Between a robot's elbow drive and its forearm, one part carries the torque. The forearm's line runs 60 mm above the elbow axis, so that the arm can fold. Coordinates are from the elbow axis: x along the forearm, z up to its line, depth from the arm's middle plane to the right, as seen along x.

- Drive output: flange face at depth 31, pilot 15.96 mm across and 2 high, six M3 threads on a 25 mm circle.
- Forearm root at x 0, z 60: face at depth 31, four M4 threads on a 27 mm circle at 45 degrees.
- Cross bar at x 18, z 31: 10 mm across, end at depth 31, M4 thread.
- Stop pin on the drive: 4 mm, 21 mm from the axis, on the side away from the shoulder, reaching depth 34.3. The forearm turns from folded back (0 degrees) to 183 and must stop at both. On the way its line passes the elbow on the side away from the shoulder.
- Upper arm's plate, which holds the drive: its end is round about the elbow axis, 52 mm across, with its outer face at depth 30.
- Torque: 28 N m peak.

Make 200 a year.

All that is screwed to the plate meets it at depth 31, and the upper arm stays 1 mm off, so it can be flat on that side. I mill it from 6061 plate, 6 mm thick, in two set-ups.

The thickness comes from the stop. The pin reaches 3.3 mm into the plate, so its track is 3.6 deep and leaves a floor of 2.4. The track is 4.3 mm wide and stays hidden behind the upper arm's round end, where the gap of 1 mm lets no fingers in. Its two ends stop the forearm.

The outline is a 52 mm wide strip, round about the elbow axis and 83 mm high above it, with 13 mm corners. Between the two joints 28 N m gives about 28,000 / (6 x 52² / 6) = 10 MPa, so the width serves stiffness and covers the track, with 2.85 mm of wall outside it.

A 16 mm bore centres the plate on the drive's pilot. Every screw is countersunk, and the outer edge has a 1.2 mm chamfer.

The part in OpenSCAD (millimetres):

```openscad
// Drive cheek. The origin is on the elbow axis in the arm's middle plane; the brief's depth runs along -y.

$fn = 96;

STOP_ANGLES = [0, 183];  // elbow; the folded arm rests on the stop at 0
CLEAR = [[3, 3.4], [4, 4.5]];  // thread diameter, clearance hole
SUNK_HEAD = 2.24;  // ISO 10642: head diameter over thread diameter
DRIVE_L = 52;
MOUNT_CIRCLE = 42;
OUTPUT_CIRCLE = 25;
FLANGE_Z = 5;
PILOT_D = 16;
SEAM_Z = -7.5;
HOUSING_FRONT = SEAM_Z - 0.2;  // level of the stop pin's foot, from the face of the drive's housing
STOP_DOWEL = [4, 16];  // ISO 8734: diameter, length
STOP_PLAY = 0.15;
CRANK = 60;
EYE_R = 26;
PLATE_EDGE = 1.2;
OUTER_Y = DRIVE_L / 2 + FLANGE_Z;  // inner face of the plates that a drive turns
CHEEK_T = 6;
CHEEK_TOP = 83;
CHEEK_R = 13;
ROOT_CIRCLE = 27;
TIE_AT = [18, 31];
eps = 0.01;

// Points of an arc, without its last one, so that arcs can be chained.
function arc(centre, r, from, to, steps = $fn / 2) =
    [for (i = [0 : steps - 1])
        let (a = from + (to - from) * i / steps)
        centre + r * [cos(a), sin(a)]];

module circle_of(diameter, count, start = 0)
    for (k = [0 : count - 1])
        rotate(start + 360 * k / count)
            translate([diameter / 2, 0])
                children();

// Countersunk hole down -z from the origin.
module countersink(m, depth) {
    d = lookup(m, CLEAR);
    sunk = SUNK_HEAD * m;
    rotate_extrude()
        polygon([
            [0, eps],
            [sunk / 2 + eps, eps],
            [d / 2, (d - sunk) / 2],
            [d / 2, -depth - eps],
            [0, -depth - eps]
        ]);
}

module outline(inset = 0)
    hull() {
        circle(EYE_R - inset);
        for (x = [-1, 1] * (EYE_R - CHEEK_R))
            translate([x, CHEEK_TOP - CHEEK_R])
                circle(CHEEK_R - inset);
    }

module plate()
    hull() {
        linear_extrude(CHEEK_T - PLATE_EDGE)
            outline();
        linear_extrude(CHEEK_T)
            outline(PLATE_EDGE);
    }

// Where a link is screwed onto a drive's flange: a bore for the pilot, countersunk holes.
module output_seat() {
    translate([0, 0, -CHEEK_T - eps])
        cylinder(d = PILOT_D, h = CHEEK_T + 2 * eps);
    circle_of(OUTPUT_CIRCLE, 6)
        countersink(3, CHEEK_T);
}

// The arc that the stop pin of the drive runs on, from the face of the drive's housing to the floor of its track.
module stop_track() {
    play = 2 * STOP_PLAY / MOUNT_CIRCLE * 180 / PI;
    low = 180 - STOP_ANGLES[1] + play;
    high = 180 - STOP_ANGLES[0] - play;
    r = MOUNT_CIRCLE / 2;
    w = STOP_DOWEL[0] / 2 + STOP_PLAY;
    linear_extrude(HOUSING_FRONT + STOP_DOWEL[1] + 0.3)
        polygon(concat(
            arc([0, 0], r + w, low, high),
            arc(r * [cos(high), sin(high)], w, high, high + 180),
            arc([0, 0], r - w, high, low),
            arc(r * [cos(low), sin(low)], w, low + 180, low + 360)
        ));
}

// Drawn in side view, x and z as they are, extruding toward -y.
rotate([90, 0, 0])
    difference() {
        translate([0, 0, OUTER_Y])
            plate();
        translate([0, 0, OUTER_Y + CHEEK_T]) {
            translate([0, CRANK])
                circle_of(ROOT_CIRCLE, 4, 45)
                    countersink(4, CHEEK_T);
            translate(TIE_AT)
                countersink(4, CHEEK_T);
            output_seat();
        }
        translate([0, 0, DRIVE_L / 2])
            stop_track();
    }
```
